- A diesel tank in a vessel's sunken hull has to breathe. This part takes the air up through a closed strut into the body above.
- Datum: where it enters the tank, at the inside of the hull's top on the centreline. The hull's wall is 5 mm.
- The tank ends 128 mm aft of the datum.
- Above, it comes through the body's 4 mm bottom plate, 1,215 mm up. The strut's top slopes up toward the stern, and meets that plate only from 510 mm aft. An equipment tray lies over the bottom until 510 mm aft, with a slot 88 mm wide on the centreline until 480 mm; a frame stands from 682 mm, and a 50 mm filler pipe comes up at 600 mm.
- The strut's ribs leave a way 80 mm wide on the centreline.
- A hose for 16 mm fittings goes on about 80 mm over the bottom plate.
- No fuel may lie in it, and nothing in the strut can be reached again.
- Six a year.

The foot must lie over the tank, within 128 mm, and the head where the strut meets the body, behind the tray, beyond 510. The two can't stand above each other. I set the head 550 mm aft of the foot, between the tray and the filler pipe.

A joint hidden in the strut could leak diesel where nobody would find it, so the vent is one piece, about 1,475 mm long. It is 6061-T6 tube, 16 mm outside with a 2 mm wall, which welds to the hull below and the body's bottom above. Its upper end takes the hose directly. A clamped fuel hose can creep off a smooth pipe, so that end has three round grooves, 0.5 mm deep, turned in its last 25 mm before the tube is bent; 1.5 mm of wall stays under them.

Two equal bends of 37° with a 65 mm radius make the offset, both in the strut's middle plane, so the pipe stays in the ribs' 80 mm way. The sloping length still climbs at 53°. No part of the pipe runs level or downhill, and fuel that splashes in drains back to the tank.

The model, in build123d:

```python
"""Fuel vent pipe, drawn where it stands in the vessel: y runs aft from the bow, z up from the waterline.

The brief's datum lies at y = 4410, z = -655; the foot reaches 1 mm below it.
"""

from build123d import *

BARB_D = 16
PIPE_FOOT, VENT_TOP = -656, 640
FUEL_VENT = (BARB_D, 2, 65, ((4410, PIPE_FOOT), (4410, -420), (4960, 320), (4960, VENT_TOP)))
GROOVE, GROOVE_R, GROOVES_DOWN = 0.5, 1, (8, 14, 20)  # they hold the clamped hose: depth, radius of the section, and how far below the upper end


def standpipe_path(pipe):
    _, _, radius, corners = pipe
    with BuildLine() as line:
        FilletPolyline([(0, *corner) for corner in corners], radius=radius)
    return line.wire()


pipe = FUEL_VENT

d, wall, _, corners = pipe
with BuildPart() as tube:
    with BuildSketch(Plane((0, *corners[0]))):
        Circle(d / 2)
        Circle(d / 2 - wall, mode=Mode.SUBTRACT)
    sweep(path=standpipe_path(pipe))
    with Locations([(0, corners[-1][0], corners[-1][1] - down) for down in GROOVES_DOWN]):
        Torus(d / 2 - GROOVE + GROOVE_R, GROOVE_R, mode=Mode.SUBTRACT)

result = tube.part
```
